The body of a drone's spray head, 180 a year, holds a motor over a spinning disc, in constant mist. Heights are from the disc's tip, on its axis: the disc is 36 mm across and ends at 19 mm; a lip seal, 11 × 3 mm, starts at 25; the motor, 24.2 mm round with flats 18.3 apart, stands from 33 to 63.8 on an 8 mm boss; a round plug, 24.3 mm across, closes the top at 93, held by an M3 bolt along y at 84, and drains toward −x at 76; the plug's O-ring, 2.5 mm thick in a groove 20.7 mm across, seals on the bore from 69.6 to 73. A valve lies on an axis that crosses the head's at height 3, leaning 35° toward +x: along it, a 3 mm tube starts at 19, the 9 mm body at 44, and a 14 × 4 mm flange ends at 96, under a 30 mm cap with two 2.9 mm tapping screws 10.5 mm to each side.

An upright barrel and a slanted valve seat in one body would need a mould with several slides. At 180 a year I print it in PA12 and dye it.

The barrel is 30 mm across, with walls of about 2.7 mm. The motor's pocket copies its flats, so it can't turn. At the bottom a skirt flares to 39 mm, wider than the disc, and starts 1.5 mm above the rim.

Printed surfaces are too rough and loose for a seal, so its seat is reamed to 11 mm. Printed at 11 mm, it would leave the reamer nothing sure to cut, so the model has it at 10.5 mm, which leaves 0.25 mm all round. Liquid that still passes runs through a cross hole at 30.5 mm into a 3 mm drain, before it reaches the motor. A second hole, at 76 mm, drains the plug. Below it the plug's O-ring bears on the bore. The 2.5 mm ring has (24.6 − 20.7) / 2 = 1.95 mm of room, and this squeeze of 0.55 mm takes up a loose print but not a rough one, so I have the bore sanded smooth from 69 to 74 mm before the plug goes in. If that takes 0.1 mm off the wall, 0.45 mm of squeeze is left. On its way down the ring also passes the bolt's holes at 84 mm and the drain at 76 mm, whose edges can nick it. It can bulge into these holes by 0.55 mm, or by 0.7 mm with the plug over to one side, so they are countersunk 0.8 mm deep inside the bore, and I have their rims, which lie above the sanded band, sanded round as well.

A 14 mm thick bridge ties the valve's lobe to the barrel. The lobe stops 0.3 mm below the top of the valve's flange, so the cap presses on the valve and not on the print. The M3 bolt gets 9 mm pads, which give its head and nut flat seats.

The model, in CadQuery:

```python
"""Head casing. The motor's barrel with its flared skirt, bridged to the slanted lobe that holds the valve."""

import cadquery as cq

M3 = 3
M3_CLEAR = 3.4
DROP_Z = 76
CASING = [(17, 20.5), (19.5, 22), (19.5, 26), (15, 39), (15, 93)]  # radius, height
CASING_TOP, CASING_BOLT_Z, CASING_BORE, CASING_PAD = CASING[-1][1], 84, 24.6, (9, 15.2)  # the bore is sanded smooth from 69 to 74, for the plug's O-ring, and the countersinks' rims are sanded round
BORE_SINK = 0.8  # depth of the countersinks inside the bore, more than the O-ring bulges into a hole
WEEP_D, DRAIN_D, DRAIN_X, DRAIN_Z = 2.5, 3, -11.5, 30.5  # the plug and the motor's pocket both drain
SPIN_MOTOR_Z = 33
SPIN_MOTOR = (24.2, 18.3, 30.8)
SPIN_BOSS = (8, 2)
SEAL = (5, 11, 3)
SEAL_Z = 25
SEAT_PRINT = 10.5  # the seat as printed; a reamer brings it to the seal's 11
FEED_TILT, FEED_Z = 35, 3  # the valve's axis crosses the head's here; the sizes below run along it, but BRIDGE is upright: x, height
VALVE_TOP, VALVE_PROUD = 96, 0.3  # the cap seats on the valve, not on the printed lobe
LOBE = [(7.5, 68), (15, 84), (15, VALVE_TOP - VALVE_PROUD)]
BRIDGE, BRIDGE_T = [(12, 61), (41, 65), (50, 89), (37, 95), (12, 92)], 14
VALVE_TIP = (6, 44)
VALVE_D = 9
VALVE_FLANGE = (14, 4)
FEED_TUBE = (M3, 1)
FEED_TUBE_Z = (19, 51)
VALVE_SCREW_Y = 10.5
VALVE_PILOT = (2.3, 12)
SIDES = (-1, 1)


def turned(profile):
    """A solid of revolution about z from (radius, z) corners."""
    return cq.Workplane("XZ").polyline(profile).close().revolve(360, (0, 0, 0), (0, 1, 0))


def on_feed_axis(body):
    """Tilts an upright body onto the valve's axis."""
    return body.rotate((0, 0, 0), (0, 1, 0), FEED_TILT).translate((0, 0, FEED_Z))


def spin_motor_pocket(grow=0):
    plane = cq.Workplane("XY", origin=(0, 0, SPIN_MOTOR_Z))
    flats = plane.rect(2 * SPIN_MOTOR[0], SPIN_MOTOR[1] + 2 * grow).extrude(SPIN_MOTOR[2])
    return plane.circle(SPIN_MOTOR[0] / 2 + grow).extrude(SPIN_MOTOR[2]).intersect(flats)


SPIN_MOTOR_TOP = SPIN_MOTOR_Z + SPIN_MOTOR[2]
VALVE_OUTSIDE = [(VALVE_TIP[0] / 2, VALVE_TIP[1]), (VALVE_D / 2, LOBE[0][1]), (VALVE_D / 2, VALVE_TOP - VALVE_FLANGE[1]), (VALVE_FLANGE[0] / 2, VALVE_TOP - VALVE_FLANGE[1]), (VALVE_FLANGE[0] / 2, VALVE_TOP)]

barrel = turned([(0, CASING[0][1]), *CASING, (0, CASING_TOP)])
lobe = on_feed_axis(turned([(0, LOBE[0][1]), *LOBE, (0, LOBE[-1][1])]))

above_lobe = on_feed_axis(cq.Workplane("XY", origin=(0, 0, VALVE_TOP - 1)).rect(200, 200).extrude(100))
bridge = (
    cq.Workplane("XZ")
    .polyline(BRIDGE)
    .close()
    .extrude(BRIDGE_T / 2, both=True)
    .edges()
    .fillet(3)
    .cut(above_lobe)
)

bolt_plane = cq.Workplane("XZ", origin=(0, 0, CASING_BOLT_Z))
casing = (
    barrel.union(lobe)
    .union(bridge)
    .union(bolt_plane.circle(CASING_PAD[0] / 2).extrude(CASING_PAD[1], both=True))
    .cut(bolt_plane.circle(M3_CLEAR / 2).extrude(CASING_PAD[1], both=True))
)

casing = (
    casing.cut(spin_motor_pocket(0.15))
    .cut(turned([(0, SPIN_MOTOR_TOP - 4), (CASING_BORE / 2, SPIN_MOTOR_TOP - 4), (CASING_BORE / 2, CASING_TOP - 0.5), (CASING_BORE / 2 + 0.5, CASING_TOP), (0, CASING_TOP)]))
    .cut(cq.Workplane("XY").circle(SPIN_BOSS[0] / 2 + 0.15).extrude(SPIN_MOTOR_Z))
    .cut(turned([(0, CASING[0][1]), (SEAL[1] / 2 + 0.5, CASING[0][1]), (SEAT_PRINT / 2, CASING[0][1] + 1.5), (SEAT_PRINT / 2, SEAL_Z + SEAL[2]), (0, SEAL_Z + SEAL[2] + 0.3 * SEAL[1])]))
    .cut(cq.Workplane("XY").center(DRAIN_X, 0).circle(DRAIN_D / 2).extrude(SPIN_MOTOR_Z + DRAIN_D))
    # what passes the seal runs off before it reaches the motor
    .cut(cq.Workplane("YZ", origin=(0, 0, DRAIN_Z)).circle(DRAIN_D / 2 - 0.25).extrude(DRAIN_X))
    .cut(cq.Workplane("YZ", origin=(0, 0, DROP_Z)).circle(WEEP_D / 2).extrude(-CASING_BORE))
)

for z, (x, y), d in ((CASING_BOLT_Z, (0, 1), M3_CLEAR), (CASING_BOLT_Z, (0, -1), M3_CLEAR), (DROP_Z, (-1, 0), WEEP_D)):  # the plug's O-ring passes these holes
    start = CASING_BORE / 2 - BORE_SINK
    size = d / 2 + 2 * BORE_SINK
    sink = cq.Solid.makeCone(size, 0, size, cq.Vector(x * start, y * start, z), cq.Vector(x, y, 0))
    casing = casing.cut(cq.Workplane(obj=sink))

valve_pocket = turned([(0, FEED_TUBE_Z[0]), (FEED_TUBE[0] / 2 + 0.3, FEED_TUBE_Z[0]), (FEED_TUBE[0] / 2 + 0.3, VALVE_TIP[1] - 1), (VALVE_D / 2 + 0.15, VALVE_TIP[1] - 1),
                       *[(r + 0.15, z) for r, z in VALVE_OUTSIDE[2:]], (0, VALVE_TOP)])
valve_pilots = (
    cq.Workplane("XY", origin=(0, 0, VALVE_TOP))
    .pushPoints([(0, s * VALVE_SCREW_Y) for s in SIDES])
    .circle(VALVE_PILOT[0] / 2)
    .extrude(-VALVE_PILOT[1])
)
casing = casing.cut(on_feed_axis(valve_pocket)).cut(on_feed_axis(valve_pilots))

result = casing
```
